In a talking desk device the microphone sits against a side wall, on a carrier of its own. The pinhole in that wall is the datum.
- Microphone: 2.65 mm front to back, 3.5 mm high, on the inner face. Its port faces the wall at the pinhole, 0.71 mm above its middle.
- A 4 mm foam ring seals port to pinhole and needs a flat face.
- Five thin wires, soldered in, leave toward the inside. A groove in the wall, centred 6 mm below the datum, clears their joints.
- A ledge supports the carrier 8 mm below the datum. A stop stands 3.6 mm ahead, a boss 2.2 mm above, and the case's lip 10.2 mm behind.
- A finger 1.2 mm wide slides in from the rear, 4.1 mm below the datum, and presses the inner face. It leaves 0.8 mm for the carrier.
- 30,000 a year.

The finger needs a clear lane, and that lane orders everything else. The microphone lies above it and the wires below, each about 1 mm away from the finger.

The carrier is a 0.8 mm FR4 circuit board, 12.5 x 10 mm. It reaches 3.5 mm ahead of the pinhole, which leaves 0.1 mm to the stop, and 9 mm behind it. Its lower edge stands on the ledge and its upper edge stays 0.2 mm short of the boss. Ledge and stop together bring the port in line with the pinhole.

A 0.5 mm sound hole passes through the board under the microphone's port. Five 0.6 mm holes, 1.5 mm apart, take the wires in one row over the wall's groove, so the solder joints don't hold the board off the wall. Apart from them the outer face is flat, as the foam ring needs.

The part in FreeCAD (millimetres):

```python
"""Microphone board. Its origin is the sound port, on the outer face; X points to the front of the device, Y up and Z to the inside."""

import FreeCAD as App
import Part
from FreeCAD import Vector

PINHOLE_DEPTH, PINHOLE_UP = 21.0, 12.5
MIC_BOARD_LONG, MIC_BOARD_HIGH, MIC_BOARD_THICK, MIC_BOARD_UP, MIC_BOARD_FRONT = 12.5, 10.0, 0.8, 9.5, 17.5
MIC_PORT_D = 0.5
MIC_WIRE_PITCH = 1.5
MIC_WIRE_HOLE = 0.6
MIC_WIRE_DEPTH = 25.5
MIC_WIRE_UP = 6.5
MIC_WIRE_HOLES = [(PINHOLE_DEPTH - MIC_WIRE_DEPTH + k * MIC_WIRE_PITCH, MIC_WIRE_UP - PINHOLE_UP) for k in range(-2, 3)]
MIC_BOARD_MIDDLE = (PINHOLE_DEPTH - MIC_BOARD_FRONT - MIC_BOARD_LONG / 2, MIC_BOARD_UP - PINHOLE_UP)

x, y = MIC_BOARD_MIDDLE
board = Part.makeBox(MIC_BOARD_LONG, MIC_BOARD_HIGH, MIC_BOARD_THICK,
                     Vector(x - MIC_BOARD_LONG / 2, y - MIC_BOARD_HIGH / 2, 0))
holes = [Part.makeCylinder(MIC_PORT_D / 2, MIC_BOARD_THICK + 2, Vector(0, 0, -1))]
for x, y in MIC_WIRE_HOLES:
    holes.append(Part.makeCylinder(MIC_WIRE_HOLE / 2, MIC_BOARD_THICK + 2, Vector(x, y, -1)))

result = board.cut(holes)
Part.show(result)
```
